Our sweeper charges through two brass strips on its nose, one above the other, which it presses against a dock with up to 160 N. The nose is 4 mm ABS and gives too much. Design a reinforcement for its flat inner face.

From the centre between the strips: each strip is held by two M3 studs, 50 mm apart, and the two rows are 26 mm apart. The studs pass through the shell and end 11 mm behind its inner face. Each needs a nut, and one stud in each row also takes a cable lug and a second nut, 5.6 mm in all. The rows carry opposite poles at 29.2 V and 15 A. The shell's lower edge is 24 mm below the centre. 400 a year.

Nuts of both poles sit on this piece, 26 mm apart, so a metal plate would short the charger. Acetal sheet insulates and is a little stiffer than the ABS in front of it.

The studs leave 11 − 5.6 = 5.4 mm for the plate. At 4 mm it fits, with 1.4 mm of thread to spare, and more than doubles the bending stiffness of the nose at that spot.

It measures 86 × 40 mm. That carries the push well beyond the four studs and stays 4 mm above the shell's lower edge. The corners are rounded to 5 mm.

The outline is laser-cut. The four 3.4 mm holes are drilled in a jig and leave 0.4 mm of play for the M3 studs. The nuts that hold the strips clamp the plate too, so it needs no fixing of its own.

The part in build123d (millimetres):

```python
"""Strip backing. Behind the nose: it stiffens the shell under the dock's push."""

import math
from build123d import *

LEDGE_DRAFT = 0.024
BACKING_T = 4
CONTACT = (86, 7, 9)
CONTACT_Z = (112, 138)
CONTACT_PITCH = 50
CONTACT_HOLE = 3.4

rise = (CONTACT_Z[1] - CONTACT_Z[0]) * math.hypot(1, LEDGE_DRAFT)
with BuildPart() as p:
    with BuildSketch():
        RectangleRounded(CONTACT[0], rise + 14, 5)
        with GridLocations(CONTACT_PITCH, rise, 2, 2):
            Circle(CONTACT_HOLE / 2, mode=Mode.SUBTRACT)
    extrude(amount=BACKING_T)

result = p.part
```
